Ten times a year a small indoor robot needs a lid that ties the tops of its four legs together and carries 0.5 kg of instruments. Take the middle of its underside as datum. Each leg's top meets it on a diagonal at radius 100, with four holes on a 14 mm circle, two along the diagonal and two across it with M3 threads, and pushes inward with up to 44 N. The leg housings begin at radius 128. Below, a battery case turns 135 degrees each way about the centre, outside radius 29 and 11 mm below the underside. Its lead, two 3 mm wires, rises on the centre line, arches over toward −x at a radius of 12, and goes down again at x −24. The arch's top runs 10 mm below the underside. It must be held up yet free to twist, and its 10.2 × 5.2 plug must be threaded through whatever holds it.

A push of 44 N along a diagonal is small for a plate, so mass decides the section. The plate is an octagon of PLA, 200 mm across flats with 40 mm corners cut off, which keeps it inside the leg housings. It is 5 mm thick and sunk from below to a 1.5 mm skin.

Full thickness remains in a 7 mm rim, in 12 mm ribs along the diagonals that take the push from leg to leg, in 4 mm ribs between them, and in a 28 mm pad over each leg. Each pad has four 3.4 mm holes, one over each of the leg's: the two across the diagonal take screws, and the other two stay open.

The lead hangs in an eye at x −12, under the top of its arch. The eye is 4 mm thick and drops 17 mm. Its window of 9 × 13 mm leaves the two wires loose and passes the plug turned on edge. Printing with the top face down lets ribs and eye grow upward and leaves the visible face flat.

CAD program (CadQuery, mm):

```python
"""Top plate. Origin in the middle of its underside."""

from math import cos, radians, sin, tan
import cadquery as cq

BODY_AF = 200
CORNER_CUT = 40
LEG_ANGLES = (45, 135, 225, 315)
ROD_R = 159  # from the centre to each leg's own origin, from which LUG_X is measured
HALF = BODY_AF / 2
EDGE = 0.4
LEAD_IN = 0.8
CLEAR = {2: 2.4, 2.5: 2.9, 3: 3.4, 4: 4.5, 5: 5.5}  # ISO 273 medium
PLATE_T = 5
LUG_R = 100
LUG_PCD = 14
TOP_RECESS, TOP_RIM, TOP_RIB_W, TOP_PAD_D = 3.5, 7, (4, 12), 28  # the underside, sunk between ribs
ARCH_R = 12
EYE, EYE_WINDOW, EYE_BAR = (4, 15, 17), (9, 13), 3  # holds the arch up and lets it turn; the window passes an XT30 plug
LUG_X = LUG_R - ROD_R


def polar(r, angle):
    return r * cos(radians(angle)), r * sin(radians(angle))


def octagon(inset=0):
    half, side = HALF - inset, HALF - CORNER_CUT - inset * tan(radians(45 / 2))
    return [(half, -side), (half, side), (side, half), (-side, half), (-half, side), (-half, -side), (-side, -half), (side, -half)]


LUG_HOLES = [(LUG_X + x, y) for x, y in (polar(LUG_PCD / 2, a) for a in (90, 270, 0, 180))]
PLATE_HOLES = [
    (cq.Location((0, 0, 0), (0, 0, 1), a) * cq.Location((ROD_R + x, y, 0))).toTuple()[0]
    for a in LEG_ANGLES
    for x, y in LUG_HOLES
]

plate = cq.Workplane("XY").polyline(octagon()).close().extrude(PLATE_T).faces("|Z").edges().chamfer(EDGE)

# The underside is sunk between ribs, with a pad for each leg
recess = cq.Workplane("XY").polyline(octagon(TOP_RIM)).close().extrude(TOP_RECESS)
for a in (0, 45, 90, 135):
    rib = cq.Workplane("XY").rect(2 * BODY_AF, TOP_RIB_W[a in LEG_ANGLES]).extrude(TOP_RECESS)
    recess = recess.cut(rib.rotate((0, 0, 0), (0, 0, 1), a))
pads = (
    cq.Workplane("XY")
    .polarArray(LUG_R, LEG_ANGLES[0], 360, len(LEG_ANGLES))
    .circle(TOP_PAD_D / 2)
    .extrude(TOP_RECESS)
)
plate = plate.cut(recess.cut(pads))

# An eye for the battery's lead
eye_t, eye_w, eye_drop = EYE
window_w, window_h = EYE_WINDOW
window_z = EYE_BAR - eye_drop + window_h / 2
eye = (
    cq.Workplane("XY", origin=(-ARCH_R, 0, -eye_drop))
    .box(eye_t, eye_w, eye_drop + TOP_RECESS, centered=(True, True, False))
    .cut(cq.Workplane("XY", origin=(-ARCH_R, 0, window_z)).box(eye_t, window_w, window_h))
    .faces("|X")
    .edges(
        cq.selectors.BoxSelector(
            (-ARCH_R - eye_t, -window_w / 2 - 1, window_z - window_h / 2 - 1),
            (-ARCH_R + eye_t, window_w / 2 + 1, window_z + window_h / 2 + 1),
        )
    )
    .chamfer(LEAD_IN)
)
plate = plate.union(eye)

plate = (
    plate.faces(">Z")
    .workplane(origin=(0, 0, PLATE_T))
    .pushPoints(PLATE_HOLES)
    .hole(CLEAR[3])
)

result = plate
```
